At the end of the rover's arm, a servo tilts the wrist through a pair of spur gears. Design the large one.

The steel pinion has 18 teeth of module 1.5, 12 mm wide, and its axis lies 72 mm from the wrist's. It gives 4 N m for good and 12 N m at its peak. The wrist turns 213°.

The gear sits beside a 9 mm thick nylon cheek, which it must turn, and an 8 mm steel pin passes through both. Screws can come through the cheek, on one half of the gear only, 25 to 52 mm from the axis. On its other face the gear runs against a bush's flange, 15 mm in diameter. There is 12 mm of room between cheek and flange; the pinion's teeth begin 1 mm from the plane of the cheek's face.

Every gram here hangs a metre from the shoulder. Open to dust. Two a year.

A 72 mm centre distance less the pinion's 13.5 mm leaves a pitch radius of 58.5 mm: 78 teeth, and a ratio of 4.33.

The peak puts 12 / 0.0135 = 890 N on a tooth. Over the 11 mm of face that mesh, that bends it with about 125 MPa, which 6061-T6 would bear at half the yield strength. Its flanks would not bear the peak: the steel pinion presses them with some 650 MPa, and 6061-T6 begins to yield under the surface at about 490, 1.8 times its yield strength. So the gear is made of 7075-T6, which stands 900 MPa there, bears the bending at a quarter of its yield strength, and weighs 11 g more. Steel would weigh 2.8 times as much. The blank is turned and then hobbed, which needs no tooling of its own.

Three pockets, 38 mm wide and 9 deep, take out some 86 g. They open toward the cheek, so the face that runs on the bush stays whole, with a 3 mm floor. They fill the half without screws.

Four M4 threads on the other half take the cheek's screws. The outer two lie 52 mm out and bear about 400 N each at the peak. The bore is 8.1 mm for the pin. The faces are painted, the teeth and holes masked, and so is a ring 20 mm across round the bore, where the gear runs on the bush. The paint dries in air, since a powder coat's oven, at some 180 °C, would soften 7075-T6.

The model, in build123d:

```python
"""Pitch gear, of aluminium 7075-T6: the steel pinion would dent 6061-T6."""

import math
from collections import namedtuple
from build123d import *

def cos(angle):
    return math.cos(math.radians(angle))


def sin(angle):
    return math.sin(math.radians(angle))


def polar(length, angle, start=(0, 0)):
    return (start[0] + length * cos(angle), start[1] + length * sin(angle))


Turned = namedtuple("Turned", "start outside inside edge", defaults=((), 0.5))
Gear = namedtuple("Gear", "module teeth z0 z1")


def pitch_radius(gear):
    return gear.module * gear.teeth / 2


def tip_diameter(gear):
    return 2 * (pitch_radius(gear) + gear.module)


BACKLASH = 0.1
PINION = Gear(1.5, 18, 0, 12)
PITCH_GEAR = Gear(PINION.module, 78, 0, 12)
PITCH_GEAR_BLANK = Turned(0, [(tip_diameter(PITCH_GEAR), PITCH_GEAR.z1)], [(8.1, PITCH_GEAR.z1)], 0.3)
PITCH_GEAR_SCREWS = [(22, -12), (22, 12), (46, -24), (46, 24)]
PITCH_POCKETS, PITCH_POCKET = [polar(32, angle) for angle in (100, 180, 260)], (38, 9)  # in the face toward the cheek, z = 12
DOWN = (Align.CENTER, Align.CENTER, Align.MAX)


def contour(piece, inside=False):
    """The points (radius, z) along the outside or the bore of a turned piece, with a lead-in on every open edge."""
    steps, other, out = (piece.inside, piece.outside, -1) if inside else (piece.outside, piece.inside or [(0, 0)], 1)
    ends = [(steps[k][0] + other[k][0]) / 2 for k in (0, -1)]
    diameters, points, z = [ends[0], *(d for d, _ in steps), ends[1]], [], piece.start
    for k, (d, to) in enumerate(steps):
        first, last = (min(piece.edge, 0.4 * (to - z), 0.3 * out * (d - diameters[k + n])) for n in (0, 2))
        if 0 < first < 0.1 and k:  # a slight step is a ramp
            points += [(d / 2, z + piece.edge)]
        else:
            points += [(d / 2 - out * first, z), (d / 2, z + first)] if first > 0 else [(d / 2, z)]
        if 0 < last < 0.1 and k < len(steps) - 1:
            points += [(d / 2, to - piece.edge)]
        else:
            points += [(d / 2, to - last), (d / 2 - out * last, to)] if last > 0 else [(d / 2, to)]
        z = to
    return points


def half_section(piece):
    bore = contour(piece, inside=True) if piece.inside else [(0, piece.start), (0, piece.outside[-1][1])]
    with BuildSketch(Plane.XZ) as sketch:
        with BuildLine():
            Polyline(*contour(piece), *reversed(bore), close=True)
        make_face()
    return sketch.sketch


def root_diameter(gear):
    return 2 * (pitch_radius(gear) - 1.25 * gear.module)


def gear_core(blank, gear):
    """The half section of a gear's blank, up to just under the teeth."""
    return half_section(blank._replace(outside=[(min(d, root_diameter(gear) - 0.5), z) for d, z in blank.outside]))


def teeth(gear):
    """A gear's involute teeth on a thin rim."""
    pitch = pitch_radius(gear)
    pressure = math.radians(20)
    base, root, tip = pitch * math.cos(pressure), root_diameter(gear) / 2, tip_diameter(gear) / 2

    def half_tooth(r):
        roll = math.acos(min(base / r, 1))
        return math.degrees(math.pi / (2 * gear.teeth) - BACKLASH / (2 * pitch) + math.tan(pressure) - pressure - math.tan(roll) + roll)

    start, blend = max(base, root + 0.3 * gear.module), math.degrees(0.2 * gear.module / root)
    flank = [(r, half_tooth(r)) for r in (start, (start + tip) / 2, tip)]
    edges, step, foot = [], 360 / gear.teeth, flank[0][1] + blend
    for k in range(gear.teeth):
        at = k * step
        rising, falling = ([(*polar(r, at + way * a), gear.z0) for r, a in flank] for way in (-1, 1))
        floor = [falling[0], *((*polar(r, at + a), gear.z0) for r, a in ((root, foot), (root, step - foot), (start, step - flank[0][1])))]
        edges += [Edge.make_three_point_arc(*rising), Edge.make_line(rising[-1], falling[-1]), Edge.make_three_point_arc(*reversed(falling))]
        edges += [Edge.make_line(a, b) for a, b in zip(floor, floor[1:])]
    return Solid.extrude(Face(Wire(edges), [Wire.make_circle(root - 1, Plane.XY.offset(gear.z0))]), (0, 0, gear.z1 - gear.z0))


def holes(points, diameter):
    with Locations(*points):
        Hole(diameter / 2)


def blind(diameter, depth):
    Cylinder(diameter / 2, depth, align=DOWN, mode=Mode.SUBTRACT)


with BuildPart() as gear:
    revolve(gear_core(PITCH_GEAR_BLANK, PITCH_GEAR), Axis.Z)
    holes(PITCH_GEAR_SCREWS, 4)  # tapped
    with Locations(*((x, y, PITCH_GEAR.z1) for x, y in PITCH_POCKETS)):
        blind(*PITCH_POCKET)
    add(teeth(PITCH_GEAR))

result = gear.part
```
